- Leads the wires through the middle of a robot joint, and turns an encoder ring at the far end with the joint's output.
- Heights are from the output's mating plane.
- Output flange: a 21 mm bore from -6 to 1.7 mm, with a stop at -6. The part must stay tight in it.
- Motor shaft: it spins round the part at up to 3,000 rpm from 3 to 110.5 mm, with a 24 mm bore.
- Encoder ring: 21 mm bore from 112 to 119 mm, with a lip that stops on the part's end. It must come off for service; a set screw holds it.
- Wires: a rubber grip of 19 mm diameter fits inside the output end.
- A bush round the encoder ring steadies the far end.
- 3,000 a year.

There are 24 mm of shaft bore outside and a 19 mm grip inside, so the wall has to come out of 2.5 mm a side. A tube of 22 × 1.5 mm splits that: it leaves 1 mm of air to the spinning shaft. Drawn 6061-T6 tube has nearly the whole form already, and only its ends need turning.

The piece is 125 mm long, from the flange's stop to the encoder ring's lip. The output end is turned to 21.04 mm and pressed into the 21 mm bore, so it turns with the joint without screws or glue. The far end is 20.96 mm, a slip fit, because the encoder ring must come off again.

The four edges at the tube's ends are chamfered: outside, so that flange and ring start easily, and inside, so that the wires don't rub on a sharp edge.

CAD program (build123d, mm):

```python
"""Large cable tube. Its front seat is pressed into the output flange; its rear seat carries the output encoder ring"""

from types import SimpleNamespace as Sizes
from build123d import *

PILOT_PLAY = 0.02
PRESS = 0.02  # on the radius, into the output flange
LARGE = Sizes(
    name="Large", skin_r=60, nose_r=57.5, nose=19.2, swell=95, rim=(125.5, 22.5), band=(133.7, 17.5), crown=(160, 2),
    bright=6, backing=8.5, cap_angles=(45, 135, 225, 315), cap_r=52.5, cap_post=55,
    screw=4, ring_screws=12, seat_r=47, spigot_r=53, spigot=2, ring_bore_r=42.4, lip=8, ring_screw=12, dowel_angle=97,
    collar_in_r=51, collar_r=55, radial_z=13.2, radial_screw=10, radial_thread=10.5,
    web=(4, 10.5), hub_r=28, hub=-1.5, neck_r=15, neck=-7, tube_r=11, tube_seat_r=10.5, tube_bore_r=9.5, bush=-6,
    gear_r=55, gear_circle_r=51, gear_screw=35, spline_r=42.5, spline_circle_r=38.5, spline_screw=25,
    mesh_r=32.2, race_r=44, race=(23, 43), plate=(46.5, 50), plate_hub_r=28, wave_r=18.5, wave=(12, 22),
    journal_r=17.5, snap_r=16.95, bearing_r=23.5, retainer=48, bearings=(3, 41), shaft_bore_r=12, rotor_seat_r=16.5, tail_r=15.5, ratchet_seat_r=14, groove_r=13.3, circlip=1.5,
    stator_r=42.5, winding_r=40, rotor_r=25, stack=(58, 78), overhang=6, room_r=56, floor=95, lead_slot=(35.5, 35.5),
    rated=108, peak=157, speed=180, brake_load=110)  # the brake is shimmed to slip at 220 to 260 N m at the joint, and holds 190 at a friction of 0.3; the gear bears 284 for a moment
TUBE_END = 24
STEADY_Z = 17


def broken(corners):
    """An outline's points; a corner with a third number is chamfered by that much."""
    points = []
    for k, corner in enumerate(corners):
        here = Vector(corner[:2])
        for other in (corners[k - 1], corners[(k + 1) % len(corners)]) if len(corner) > 2 else (None,):
            point = here + (Vector(other[:2]) - here).normalized() * corner[2] if other else here
            points.append((point.X, point.Y))
    return points


def half_section(corners):
    """The sketch of a round piece, from (radius, z) corners."""
    return Face(Wire.make_polygon([(r, 0, z) for r, z in broken(corners)]))


def cable_tube_section(j):
    low, high, socket, hub = j.neck + 1, j.floor + TUBE_END, j.bearings[0], j.floor + STEADY_Z - 0.5
    front, rear = j.tube_seat_r + PRESS, j.tube_seat_r - PILOT_PLAY
    return [(j.tube_bore_r, low, 0.2), (front, low, 0.3), (front, socket), (j.tube_r, socket), (j.tube_r, hub), (rear, hub), (rear, high, 0.3), (j.tube_bore_r, high, 0.2)]


j = LARGE
corners = cable_tube_section(j)

with BuildPart() as piece:
    revolve(half_section(corners), Axis.Z)

result = piece.part
```
